This cover completes the rounded back of a robot's shoulder and seals it to IP65. All heights are from the casting's flat rim, which is about 290 × 200 mm outside and 270 × 185 mm inside. The complete bend would rise to 90 mm, and the outside must continue its skin.

A soft gasket, 1.3 mm when pressed, lies on the rim. Inside, a steel bridge offers two M4 threads, 46 mm either side of the centre on the rim's short axis, its top at 33 mm.

From 53 mm up a separate cap takes over, on a soft ring. It needs a flat seat with a Ø70 hole through 2.5 mm for its snap and a Ø3 hole 44 mm from the centre on the rim's long axis. The ring must be kept in place; its inside is 122.4 × 110.4 mm.

People may lean on it. It is removed for service. 500 a year.

A free-form shell that must match every time is best moulded. ABS is tough enough for leaning and takes paint; the wall is 2.5 mm throughout.

The shell runs from 1.3 mm, on the gasket, up to a flat floor at 53 mm. An inside radius of 4 mm joins floor and wall. The sides narrow upward, so the cover leaves the mould without slides.

Two hollow bosses reach from the floor down to the bridge at 33 mm. The screws clamp boss on steel, so tightening does not crush the gasket or bow the floor as long as the ABS itself holds. At 0.5 N m an M4 screw pulls about 625 N, which is 28 MPa on the 22.6 mm² under its head; ABS yields at about 40 MPa. The 3 N m usual for M4 in steel would crush it, so 0.5 N m is the limit, at every service too. It counts on top of the torque that turns the screw before its head lands: the nylon patch that locks the screw can take most of 0.5 N m by itself, and the gasket would then stay unpressed.

Four ribs, 1.3 mm thick, reach 3 mm into the casting's opening with 0.8 mm of play and a lead-in. They place the cover before the screws are found.

On the floor a rib 2 mm high, 124 × 112 mm outside, runs round the Ø70 hole. The cap's soft ring is stretched over it by 0.8 mm a side and so stays in place. The outside is painted.

CAD program (build123d, mm):

```python
"""Shoulder cover."""

import functools
import math
from types import SimpleNamespace as Sizes
from build123d import *

WIDE_BRIDGE = Sizes(name="wide", span=160, legs=136, high=33, width=18, sheet=3, screw=4, posts=92, neck=70)
MIDDLE_BRIDGE = Sizes(name="middle", span=146, legs=124, high=30, width=18, sheet=3, screw=4, posts=76, neck=56)
SMALL_BRIDGE = Sizes(name="small", span=100, legs=83, high=24, width=13, sheet=2, screw=3, posts=54, neck=40)
SHOULDER = Sizes(name="Shoulder", rx=105, ry=105, x=150, y=150, full=2.7, wall=7, slant=45, lift=3, shift=0,
                 floor=53, band=3, cap=69.5, rib=(124, 112), bridge=WIDE_BRIDGE, screw=25)
ROOT = Sizes(name="Upper arm", rx=88, ry=105, x=200, y=150, full=2.55, wall=7, slant=40, lift=4, shift=-10,
             floor=42, band=3, cap=58, rib=(96, 103), bridge=WIDE_BRIDGE, screw=16)
ELBOW = Sizes(name="Elbow", rx=ROOT.rx, ry=95, x=165, y=150, full=2.5, wall=ROOT.wall, slant=43, lift=4, shift=-4,
              floor=40, band=3, cap=52, rib=(94, 88), bridge=MIDDLE_BRIDGE, screw=16)
FORE = Sizes(name="Forearm", rx=70, ry=ELBOW.ry, x=175, y=104, full=2.9, wall=6, slant=38, lift=6, shift=-12,
             floor=39, band=3, cap=61, rib=(88, 90), bridge=MIDDLE_BRIDGE, screw=16)
WRIST = Sizes(name="Wrist", rx=63.5, ry=63.5, x=87, y=87, full=2.72, wall=5, slant=45, lift=2, shift=0,
              floor=32.5, band=2.5, cap=41, rib=(74, 68), bridge=SMALL_BRIDGE, screw=12)
BENDS = {b.name: b for b in (SHOULDER, ROOT, ELBOW, FORE, WRIST)}
ROUND, CHEEKS = math.sqrt(0.5), 0.27  # fullness of a circle's quarter; what the cheeks add, so that a cap is a rounded square
COVER_WALL = 2.5
GASKET = 2
GASKET_SQUEEZED = 1.3
COVER_FILLET = 4  # inside, between a cover's floor and its wall
GUIDE = Sizes(angles=(45, 135, 225, 315), thick=1.3, long=5, below=3, play=0.8)  # ribs that lead a cover into its opening
CLEAR = {3: 3.4, 4: 4.5, 5: 5.5, 6: 6.6, 8: 9, 10: 11, 12: 13.5, 16: 17.5}


def polar(r, angle):
    return r * math.cos(math.radians(angle)), r * math.sin(math.radians(angle))


def frame(origin, x, z):
    return Location(Plane(origin, x_dir=x, z_dir=z))


def oval(inner, outer, across, back=ROUND, front=ROUND):
    """Four conic quarters through two opposite points, reaching across to each side."""
    middle = (inner + outer) / 2
    quarters = [((inner, inner + across, middle + across), front), ((middle + across, outer + across, outer), back),
                ((outer, outer - across, middle - across), back), ((middle - across, inner - across, inner), front)]
    return Face(Wire([Edge.make_bezier(*points, weights=[1, full, 1]) for points, full in quarters]))


def bend_section(b, t, wall=0):
    """The section at t, from 0 on the X leg to 1 on the Y leg, wall inside the skin."""
    rx, ry, grown = b.rx - wall, b.ry - wall, min(t / 0.625, 1)
    outer = Vector((b.x + ry) * (1 - t) ** b.full - ry, (b.y + rx) * t ** b.full - rx)
    inner = Vector((b.x - ry) * (1 - t) ** 2 + ry, (b.y - rx) * t ** 2 + rx)
    half = rx + (ry - rx) * grown ** 2 * (3 - 2 * grown)
    cheek = CHEEKS * (math.sin(2 * math.pi * t) * math.sin(math.pi * t)) ** 2
    return oval(inner, outer, Vector(0, 0, half), ROUND + cheek)


@functools.cache
def bend_body(name, wall):
    with BuildPart() as body:
        loft([bend_section(BENDS[name], k / 16, wall) for k in range(17)])
    return body.part


def cover_frame(b):
    along, out = Vector(*polar(1, -b.slant)), Vector(*polar(1, 270 - b.slant))
    return frame(out * b.lift + along * b.shift, along, out)


def dome(b, wall, z0, z1):
    """The slice of a bend's skin between two heights over its rim."""
    with BuildPart() as piece:
        add(cover_frame(b).inverse() * bend_body(b.name, wall))
        with BuildSketch(Plane.XY.offset(z0)):
            Rectangle(4 * b.ry, 3 * b.ry)
        extrude(amount=z1 - z0, mode=Mode.INTERSECT)
    return piece.part


def post_spots(bridge):
    return [(0, bridge.posts / 2), (0, -bridge.posts / 2)]


def peg_x(b):
    return b.bridge.neck / 2 + 9


def cover_outside(b, z0=GASKET_SQUEEZED):
    with BuildPart() as body:
        add(dome(b, 0, z0, b.floor))
        with BuildSketch(Plane.XY.offset(b.floor)):  # a rib that places the cap's seal
            RectangleRounded(*b.rib, 0.49 * min(b.rib))
            RectangleRounded(b.rib[0] - 3, b.rib[1] - 3, 0.49 * min(b.rib) - 1.5, mode=Mode.SUBTRACT)
        extrude(amount=2)
    return body.part


def cover_room(b, z0=0):
    bridge, under = b.bridge, b.floor - COVER_WALL
    with BuildPart() as room:
        add(dome(b, COVER_WALL, z0, under))
        fillet(room.faces().filter_by(Axis.Z).sort_by(Axis.Z)[-1].edges(), COVER_FILLET)
        with Locations(*[(x, y, bridge.high) for x, y in post_spots(bridge)]):
            r, high = CLEAR[bridge.screw] / 2, b.floor - bridge.high
            Cone(r + 1.7, r + 1.7 + high / 60, high, align=(Align.CENTER, Align.CENTER, Align.MIN), mode=Mode.SUBTRACT)
            Cone(r + high / 80, r, high, align=(Align.CENTER, Align.CENTER, Align.MIN))
        with BuildSketch(Plane.XY.offset(under)):  # for the cap's neck and peg
            Circle(bridge.neck / 2)
            with Locations((peg_x(b), 0)):
                Circle(1.5)
        extrude(amount=COVER_WALL)
    return room.part


def opening(b):
    """The inner edge of the casting's rim."""
    return dome(b, b.wall, 0, 5).faces().sort_by(Axis.Z)[0].outer_wire()


def cover_guides(b):
    """Four ribs whose ends stand in the casting's opening."""
    edge = opening(b)
    with BuildPart() as ribs:
        for angle in GUIDE.angles:
            share = max((k / 200 for k in range(200)), key=lambda t: (edge % t).cross(Vector(*polar(1, angle))).length * (edge @ t).dot(Vector(*polar(1, angle))))
            inward = (edge % share).cross(Vector(0, 0, 1))
            root = Plane(edge @ share, x_dir=inward * -math.copysign(1, inward.dot(edge @ share)), z_dir=(0, 0, 1))
            with BuildSketch(root.offset(-GUIDE.below)):
                with Locations((GUIDE.play + GUIDE.long, 0)):
                    Rectangle(3 * b.wall, GUIDE.thick, align=(Align.MAX, Align.CENTER))
            extrude(amount=b.floor, taper=-0.5)
            with BuildSketch(Plane(root.location * Rot(90, 0, 0))):  # it clears the gasket, and has a lead-in
                Polygon((GUIDE.play - 0.1, GASKET + 0.5), (-3 * b.wall, GASKET + 0.5), (-3 * b.wall, -GUIDE.below), (GUIDE.play + 1.5, -GUIDE.below),
                        (GUIDE.play, -1), align=None)
            extrude(amount=GUIDE.thick, both=True, mode=Mode.SUBTRACT)
        add(dome(b, COVER_WALL / 2, -GUIDE.below - 1, b.floor), mode=Mode.INTERSECT)
    return ribs.part


b = SHOULDER

with BuildPart() as piece:
    add(cover_outside(b))
    add(cover_room(b), mode=Mode.SUBTRACT)
    add(cover_guides(b))

result = piece.part
```
